- End plate of a 13 mm brushless motor in a robot finger. It centres the rotor's rear bearing and carries the driver board.
- Zero is the end face of the windings; z runs toward the board.
- The stator's bore is 7.2 mm; the case round the plate is 13 mm or more.
- Bearing 2 × 5 × 1.5 mm, from z = −0.8 to 0.7. It sees about 2 N across the shaft, at up to 32,000 rpm.
- A magnet cup 3.7 mm across turns on the shaft's end, up to z = 1.7. The board's sensor must face it.
- Board: 12.8 mm across, 0.8 thick, front at z = 2.8, with a flat 5.2 mm from the centre at −y. Its tracks must not touch bare metal.
- Three motor leads, 1.2 mm apart, pass at y = 5.3. Two thermistor leads pass at (−2.4, 4.75) and (−3.3, 4.3). A 3 mm flat cable passes at −y.
- 5,100 a year; no moisture.

The bearing must run true to the stator, so the plate centres itself in the stator's bore: a boss 7.17 mm across and 0.8 long enters it, and the 5.02 mm bearing seat is turned in the same clamping.

It is 6061-T6, turned from bar and then notched. Anodising insulates the rim that the board lies on.

The outside is 12.97 mm. A 1 mm web closes the windings, with a 4.4 mm hole that clears the magnet cup by 0.35 mm all round. Above it a rim 0.48 mm thick rises to z = 2.8 and holds the board 1.1 mm from the magnet.

Two notches, 4.6 mm wide and open to the edge from y = ±5, pass the motor leads on one side and the flat cable on the other. A 1 mm slot leads from the first to the thermistor's wires, so that these go straight through. At the board's flat two lugs, 0.6 mm high, keep it from turning. Nothing on the plate centres it, since a wall round the board would be under 0.09 mm thick. A 13 mm case would do so within 0.1 mm, but in the fingers' middle segments the case is 13.8 mm, and the board could lie 0.5 mm off the magnet's axis. So every board is bonded to its plate inside a 13 mm ring, which slips over the rim, holds the board within 0.12 mm of the axis, and is then drawn off.

CAD program (CadQuery, mm):

```python
"""Finger plate."""

import math
import cadquery as cq

BOND = 0.03  # play of a seat that takes retaining compound
SEAT = 0.02  # the same for ground seats and for ball bearings, which a press fit would distort
LEAD, THIN_LEAD = 0.3, 0.17  # lead-in chamfers; what one of 30 degrees takes from a thin wall
OUTSIDE, BORE, ROTOR = 15, 13, 6.8  # barrel, stator, rotor
BEARING_OUTSIDE, BEARING_WIDTH = 5, 1.5  # 682
AIR_GAP = 0.2
PLATE_WEB, PLATE_BOSS, PLATE_WAY, PLATE_RIM, PLATE_ROOM, PLATE_LUG = 1, 0.8, 4.4, 1.8, 12, 0.6
WIRE_W, WIRE_Y, WIRE_R = 4.6, 5, 0.8  # notches in the end plate
DRIVER_FLAT = 5.2
DRIVER_PLAY = 0.05
PHASE_Y = 5.3
PROBE_HOLES, PROBE_WAY = ((2.4, 4.75), (3.3, 4.3)), 1  # the thermistor's two leads go straight through a slot in the end plate, and through the board; their x counts against the plate's

PROBE_SLOT = [(WIRE_R - WIRE_W / 2, PHASE_Y), (-PROBE_HOLES[1][0], PROBE_HOLES[1][1])]  # from the phases' notch; the plate lies turned over


def plate_profile():
    """From the face on the windings at z = 0 toward the driver board; the boss enters the stator's bore."""
    r, boss, seat = (BORE - BOND) / 2, (ROTOR - BOND) / 2 + AIR_GAP, (BEARING_OUTSIDE + SEAT) / 2
    top, shoulder = PLATE_WEB + PLATE_RIM + PLATE_LUG, BEARING_WIDTH - PLATE_BOSS
    return [(boss - LEAD, -PLATE_BOSS), (boss, LEAD - PLATE_BOSS), (boss, 0), (r, 0), (r, top - LEAD), (r - THIN_LEAD, top), (PLATE_ROOM / 2, top), (PLATE_ROOM / 2, PLATE_WEB),
            (PLATE_WAY / 2, PLATE_WEB), (PLATE_WAY / 2, shoulder), (seat, shoulder), (seat, LEAD - PLATE_BOSS), (seat + THIN_LEAD, -PLATE_BOSS)]


def board_seat():
    """Only two lugs are left at the flat, and a 13 mm ring round both centres the board while it is bonded."""
    return (
        cq.Workplane("XY", origin=(0, -DRIVER_FLAT - DRIVER_PLAY, PLATE_WEB + PLATE_RIM))
        .box(OUTSIDE, OUTSIDE, 2 * PLATE_LUG, centered=(True, False, False))
    )


def end_plate():
    """Carries the rotor's rear bearing, and the driver board on its rim, which the anodising insulates."""
    notches = (
        cq.Workplane("XY")
        .pushPoints([(0, way * (WIRE_Y + 2)) for way in (-1, 1)])
        .box(WIRE_W, 4, 8)
        .edges("|Z").fillet(WIRE_R)
    )
    a, b = PROBE_SLOT
    probe_slot = (
        cq.Workplane("XY")
        .center((a[0] + b[0]) / 2, (a[1] + b[1]) / 2)
        .slot2D(math.dist(a, b) + PROBE_WAY, PROBE_WAY, math.degrees(math.atan2(b[1] - a[1], b[0] - a[0])))
        .extrude(4, both=True)
    )
    return (
        cq.Workplane("XZ")
        .polyline(plate_profile()).close()
        .revolve(360, (0, 0, 0), (0, 1, 0))
        .cut(board_seat())
        .cut(notches)
        .cut(probe_slot)
    )


result = end_plate()
```
